This plate is the upper deck of a walking robot's chassis and holds the top bearing of eight legs. 30 a year, indoors. Datum: on the body's centre line, 8 ahead of its middle; x left, y back, in mm.

- Bearings, 8 × 3 with flange below: (±23, −46), (±44, −19), (±52, 16), (±42, 49). Legs point 48, 71, 103 and 131° from straight ahead.
- Each leg's upright 2.5 mm pin, 9 out from its bearing, must stop 18° each way. It pushes with 90 N.
- Servo shafts: (±11, −28.8), (±23.4, −15.4), (±31.1, 14), (±26.2, 35.3). Cases 23.5 × 8, with M2 screws 7.75 beyond the shaft and 20.25 behind. Short ends point ahead, 15° outward of ahead, outward, outward.
- Standoff pilots, 4.5: (±28, 1), (±36, 26).
- Neck screws, M3: (0, −41), (0, −49).
- Board posts, M2: (0, −21), (±18, 24.5).
- Header, 5.1 × 25.4, passes at (0, −4).
- Shell posts, 9.5, pass at (±39.5, 1).
- Leads pass beside each bearing.

Everything the plate has to do lies in one plane, so it is a flat 2 mm aluminium sheet, cut by laser. The laser's edge is not good enough for bearings and pilots, so those twelve holes are reamed. The M2 holes are tapped in the sheet, which saves nuts.

Each bearing sits in a finger 12 mm wide, which leaves 2 mm of metal beside the seat. Behind the bearing the finger is waisted to 8 mm, and the leg's leads pass there. In front it ends in two horns. The leg's pin stands between them and meets their flanks at 18°, so the stop is metal and needs no extra part. About 3 mm remains between notch and bearing.

The servo windows have 0.3 mm of play in all and nearly 3 mm of rim along their sides. Round the shell posts the plate is cut back by 1.5 mm.

The part in build123d (millimetres):

```python
"""Upper plate. Its underside is z = 0. The lower plate is made by the same functions, with upper = False."""

import math
from build123d import *

HIP_Z = 60
HIPS = [(23, -46, 48), (44, -19, 71), (52, 16, 103), (42, 49, 131)]  # left side: x, y, heading from straight ahead at mid swing
SWING = 15
OVERRUN = 3  # the stop faces meet so many degrees past a range
SERVO_X = (-18, 5.5)
SERVO_W = 8
TAB_X, TAB_Z, TAB_HOLES = (-22.25, 9.75), (-5.5, -4.3), (-20.25, 7.75)
MODULE = 0.8
PINION_TEETH = 20
WHEEL_TEETH = 32
CENTRE_PLAY = 0.15  # the centres are opened so far: 0.17 of backlash, and a servo may sit 0.2 too near without binding
GEAR_CENTRES = MODULE * (PINION_TEETH + WHEEL_TEETH) / 2 + CENTRE_PLAY
DRIVE_ARM = 9
LEVER_PIN_D = 2.5
BEARING_D = 8
BEARING_SEAT = BEARING_D - 0.01  # a press fit; a flange and the piece beside it keep every bearing in its seat
SEAT_LEAD = 0.2
PLATE_T, PLATE_GAP = 2, 16
FINGER_ROOT, FINGER_W = -13.5, 12
WAIST_W, WAIST_R, WAIST_X = 8, 3.5, (-7.5, -5.8)  # behind its bearing the upper finger is waisted, and the leads pass clear of it
STOP_R = 10
STOP_PLAY = 0.5
SWING_SERVOS = [(-13, -48), (9, -56), (-7.5, -13), (0, -41)]  # left side, in degrees: the shaft's bearing from straight behind its hip, and the case's turn from the leg's heading
SERVO_RIM, ACCESS_D = 7, 7  # half the width of the plate round each swing servo, and the lower plate's hole under its pinion's screw
STANDOFFS = [(28, 1), (-28, 1), (36, 26), (-36, 26)]
STANDOFF_D = 6
STANDOFF_PILOT = (4.5, 1.7)
BELLY_SCREWS = [(25, 24), (-25, 24), (25, -7), (-25, -7)]
CLINCH_HOLE = 4.2  # M3 self-clinching nuts
DOME_POSTS = [(39.5, 1), (-39.5, 1), (18, 60), (-18, 60)]
POST_TUBE_D = 9.5
BRACKET_SCREWS = (-41, -49)
POWER_SCREWS = [(12, -14), (-12, -14), (12, 35.5), (-12, 35.5)]
BOARD_POSTS = [(0, -21), (18, 24.5), (-18, 24.5)]
HEADER_Y = -4
HEADER_ROWS = 10
HEADER_PITCH = 2.54
MINUS = Mode.SUBTRACT


def sin(angle):
    return math.sin(math.radians(angle))


def cos(angle):
    return math.cos(math.radians(angle))


def across(width, middle=0):
    return middle - width / 2, middle + width / 2


def round_z(d, z, x=0, y=0):
    return Solid.make_cylinder(d / 2, z[1] - z[0], Plane((x, y, z[0])))


def outline(runs, point):
    """A face from runs of points: two make a line, three an arc, more a spline. Gaps between runs are closed by lines."""
    edges = []
    for run, following in zip(runs, [*runs[1:], runs[0]]):
        p = [Vector(point(*q)) for q in run]
        if len(p) > 1:
            edges.append(Edge.make_line(*p) if len(p) == 2 else Edge.make_three_point_arc(*p) if len(p) == 3 else Edge.make_spline(p))
        if (p[-1] - Vector(point(*following[0]))).length > 1e-6:
            edges.append(Edge.make_line(p[-1], point(*following[0])))
    return Face(Wire(edges))


def corners(*points):
    return [[p] for p in points]


def turned_z(*runs):
    """Revolved about z from runs of (radius, z)."""
    return Solid.revolve(outline(runs, lambda r, z: (0, r, z)), 360, Axis.Z)


def funnel(d, depth, place, lead=0.3):
    """A hole that goes down from its mouth at place, with a lead-in."""
    return place * turned_z(*corners((0, 0.5), (d / 2 + lead, 0.5), (d / 2 + lead, 0), (d / 2, -lead), (d / 2, -depth), (0, -depth)))


DOWN = Rot(180, 0, 0)


def polar(radius, angle):
    return radius * cos(angle), radius * sin(angle)


SWING_SERVO_Z = PLATE_GAP / 2 + PLATE_T + TAB_Z[1]  # the swing servo hangs shaft down, its tabs on the upper plate


def hip_place(side, number, heading=None):
    """x points along the leg, level; side is 1 on the left and -1 on the right."""
    x, y, mid = HIPS[number]
    return Pos(side * x, y, HIP_Z) * Rot(0, 0, side * (mid if heading is None else heading) - 90)


def hip_places():
    """All eight, once round the body."""
    return [hip_place(1, k) for k in range(4)] + [hip_place(-1, k) for k in reversed(range(4))]


def in_plan(place, x, y):
    p = (place * Pos(x, y, 0)).position
    return p.X, p.Y


M3_CLEAR = 3.4
TONGUE_Y, TONGUE_W = BRACKET_SCREWS[1] - 5, 12


def swing_servo_place(side, number):
    bearing, turn = SWING_SERVOS[number]
    return hip_place(side, number) * Rot(0, 0, side * bearing) * Pos(-GEAR_CENTRES, 0, SWING_SERVO_Z) * Rot(0, 0, side * (turn - bearing)) * DOWN


def swing_servo_places():
    return [swing_servo_place(side, number) for side in (1, -1) for number in range(4)]


def plan(place, x=0):
    """A point on the x axis of a level place, and its heading, on the floor."""
    (x0, y0), (x1, y1) = in_plan(place, x, 0), in_plan(place, x + 1, 0)
    return Pos(x0, y0) * Rot(0, 0, math.degrees(math.atan2(y1 - y0, x1 - x0)))


def stop_horns():
    """The upper finger's end, about its bearing: the notch's flanks meet the drive pin just past the swing's range."""
    with BuildSketch(mode=Mode.PRIVATE) as notch:
        Polygon(*(polar(r, side * (SWING + OVERRUN)) for r, side in ((DRIVE_ARM - STOP_PLAY, -1), (2 * STOP_R, -1), (2 * STOP_R, 1), (DRIVE_ARM - STOP_PLAY, 1))), align=None)
        offset(amount=LEVER_PIN_D / 2)
    with BuildSketch(mode=Mode.PRIVATE) as horns:
        Rectangle(2 * STOP_R, FINGER_W, align=(Align.MIN, Align.CENTER))
        Circle(STOP_R, mode=Mode.INTERSECT)
        add(notch.sketch, mode=MINUS)
    return horns.sketch


def plate_blank(upper):
    """The core, eight round-ended fingers, the tongue for the neck bracket and room for the dome's posts; in the upper plate, the swing's stops and windows for the servos and the stacking header."""
    roots = [in_plan(place, FINGER_ROOT, y) for place in hip_places() for y in across(FINGER_W)]
    servos = [plan(place, sum(SERVO_X) / 2) for place in swing_servo_places()]
    with BuildSketch(mode=Mode.PRIVATE) as plate:
        Polygon(*roots, (-TONGUE_W / 2, roots[0][1]), (-TONGUE_W / 2, TONGUE_Y), (TONGUE_W / 2, TONGUE_Y), (TONGUE_W / 2, roots[0][1]), align=None)
        with Locations(*(plan(place, FINGER_ROOT / 2) for place in hip_places())):
            SlotCenterToCenter(-FINGER_ROOT, FINGER_W)
        with Locations(*STANDOFFS):
            Circle(STANDOFF_D / 2 + 1.5)
        if upper:
            with Locations(*(plan(place) for place in hip_places())):
                add(stop_horns())
            with Locations(*servos):
                SlotOverall(TAB_X[1] - TAB_X[0] + 2, 2 * SERVO_RIM)
            with Locations(*servos):
                Rectangle(SERVO_X[1] - SERVO_X[0] + 0.3, SERVO_W + 0.3, mode=MINUS)
            with Locations(*(plan(place * Pos(0, y), sum(WAIST_X) / 2) for place in hip_places() for y in across(WAIST_W + 2 * WAIST_R))):
                SlotCenterToCenter(WAIST_X[1] - WAIST_X[0], 2 * WAIST_R, mode=MINUS)
            with Locations((0, HEADER_Y)):
                RectangleRounded(2 * HEADER_PITCH + 2, HEADER_ROWS * HEADER_PITCH + 2, 1, mode=MINUS)
        with Locations(*DOME_POSTS[:2]):
            Circle(POST_TUBE_D / 2 + 1.5, mode=MINUS)
    return plate.sketch


def plate_holes(upper):
    """(x, y, diameter, finish): tapped holes are at their thread's size; drilled ones take the clinch nuts."""
    holes = [(x, y, STANDOFF_PILOT[0], "ream") for x, y in STANDOFFS] + [(*in_plan(place, 0, 0), BEARING_SEAT, "ream") for place in hip_places()]
    if upper:
        return holes + [(0, y, M3_CLEAR, "cut") for y in BRACKET_SCREWS] + [(x, y, 2, "tap") for x, y in (*(in_plan(place, x, 0) for place in swing_servo_places() for x in TAB_HOLES), *BOARD_POSTS)]
    return (holes + [(x, y, CLINCH_HOLE, "drill") for x, y in (*BELLY_SCREWS, *((0, y) for y in BRACKET_SCREWS))] + [(x, y, 2, "tap") for x, y in POWER_SCREWS]
            + [(*in_plan(place, 0, 0), ACCESS_D, "cut") for place in swing_servo_places()])


upper = True

with BuildPart() as plate:
    extrude(plate_blank(upper), amount=PLATE_T, dir=(0, 0, 1))
    add([funnel(d, PLATE_T, Pos(x, y, 0) * DOWN if upper else Pos(x, y, PLATE_T), SEAT_LEAD) if finish == "ream" else round_z(d, (0, PLATE_T), x, y) for x, y, d, finish in plate_holes(upper)], mode=MINUS)

result = plate.part
```
